The hood over a robot's traverse carriage has a folded shell of front, top and rear, and needs its right side, 300 a year, welded in to leave a bevelled edge. From the hood's lower front corner, where the outer faces of the front wall and of this side would meet, the shell's nearest edge runs 16 mm inboard, from 130 high at the front to 252 high at 40 mm back, then level to the rear wall at 321 mm; the front wall reaches out to the side's plane up to a height of 84, the rear wall up to 236. The carriage's deck has a flange against the side's inner face with M4 nuts 38 and 181 mm back, 32 mm high, and the hood must lift off for service.

The bevel could belong to the shell or to the side. I give it to the side, so that the shell keeps only parallel bends. The piece is then a flat wall with two folded flaps, one along the top and one along the leaning front, both reaching the shell's edge 16 mm inboard.

The flaps meet at the upper front corner in a seam, which is welded together with the joints to the shell and ground smooth. I use 1.5 mm DC01, because it folds and welds well; it is laser-cut, folded, and powder coated after welding.

Two 5.5 mm holes take M4 screws into the deck's nuts. They allow 0.75 mm each way for the welded hood's error. With the nuts fixed in the deck, the screws come out from outside and this side is free to lift.

The model, in FreeCAD:

```python
"""Hood right side. The brief's corner is at (246, -245, 0); x runs outboard, y to the rear and z up.
The flat wall starts 1.5 mm behind that corner, to leave room for the weld."""

import math
import FreeCAD as App
import Part
from FreeCAD import Vector

X, Y, Z = Vector(1, 0, 0), Vector(0, 1, 0), Vector(0, 0, 1)
CLEAR = {3: 3.4, 4: 4.5, 5: 5.5, 6: 6.6, 8: 9, 10: 11, 12: 14}
SKIN = 1.5
HOOD_X, HOOD_Y, HOOD_FOOT, HOOD_H = (-85, 246), (-245, 76), 0, 252
HOOD_BEVEL, HOOD_KNEE, HOOD_BROW, HOOD_LEAN = 16, 84, 130, 0.33
HOOD_SCREWS_Y, DECK_SCREW_Z = (-207, -64), 32


def reach(n, m, radius=0, gap=0):
    """How far a panel stops short of the edge where outer faces with normals n and m meet."""
    return (radius + SKIN) * math.tan(n.getAngle(m) / 2) + gap


def trimmed(corners, reaches):
    """A panel's corners after each edge moves inward by its reach; the first edge follows the first corner."""
    ways = [(b - a).normalize() for a, b in zip(corners, corners[1:] + corners[:1])]
    points = []
    for i, corner in enumerate(corners):
        before, after = ways[i - 1], ways[i]
        shift = after * reaches[i - 1] - before * reaches[i]
        points.append(corner + shift * (1 / before.cross(after).Length))
    return points


def sheet(corners, normal):
    """Sheet metal behind a panel's outer face."""
    return Part.Face(Part.makePolygon(corners + corners[:1])).extrude(normal * -SKIN)


def bend(a, b, n, m, edge, other, radius=SKIN):
    """The bend along a to b, from the panel with normal n to that with normal m, between their trimmed edges."""
    along = (b - a).normalize()
    runs = [[(v - a).dot(along) for v in points] for points in (edge, other)]
    start = max(0, *map(min, runs)) + SKIN  # relief where two bends meet
    end = min((b - a).Length, *map(max, runs))
    p, q = [edge[0] + along * (s - runs[0][0]) for s in (start, end)]
    section = Part.Face(Part.makePolygon([p, q, q - n * SKIN, p - n * SKIN, p]))
    return section.revolve(p - n * (radius + SKIN), n.cross(m).normalize(), math.degrees(n.getAngle(m)))


(front, back), eave = HOOD_Y, HOOD_H - HOOD_BEVEL
ridge = front + (HOOD_H - HOOD_BROW) * HOOD_LEAN
corner = front + (eave - HOOD_KNEE) * HOOD_LEAN
x, u = HOOD_X[1], HOOD_X[1] - HOOD_BEVEL

# Corners of the hood's right side
knee, brow = Vector(x, front, HOOD_KNEE), Vector(u, front, HOOD_BROW)
shoulder, peak = Vector(x, corner, eave), Vector(u, ridge, HOOD_H)
back_eave, back_top = Vector(x, back, eave), Vector(u, back, HOOD_H)

# Outward normals of the two bent panels and of the sloping front beside them
slope_out = (shoulder - knee).cross(peak - knee).normalize()
bevel_out = Vector(1, 0, 1).normalize()
brow_out = Vector(0, -1, HOOD_LEAN).normalize()

slope_bend = reach(X, slope_out, SKIN)
bevel_bend = reach(X, bevel_out, SKIN)
seam = reach(slope_out, bevel_out, gap=0.2)

wall = trimmed(
    [Vector(x, back, HOOD_FOOT), back_eave, shoulder, knee, Vector(x, front, HOOD_FOOT)],
    [reach(X, Y), bevel_bend, slope_bend, reach(X, -Y), 0])
slope = trimmed(
    [knee, shoulder, peak, brow],
    [slope_bend, seam, reach(slope_out, brow_out), reach(slope_out, -Y)])
bevel = trimmed(
    [shoulder, back_eave, back_top, peak],
    [bevel_bend, reach(bevel_out, Y), reach(bevel_out, Z), seam])

side = sheet(wall, X).multiFuse([
    bend(shoulder, knee, X, slope_out, wall[2:4], slope[:2]),
    bend(shoulder, back_eave, X, bevel_out, wall[1:3], bevel[:2]),
    sheet(slope, slope_out),
    sheet(bevel, bevel_out),
])

for y in HOOD_SCREWS_Y:
    side = side.cut(Part.makeCylinder(CLEAR[5] / 2, SKIN + 2, Vector(x + 1, y, DECK_SCREW_Z), -X))

result = side.removeSplitter()
Part.show(result)
```
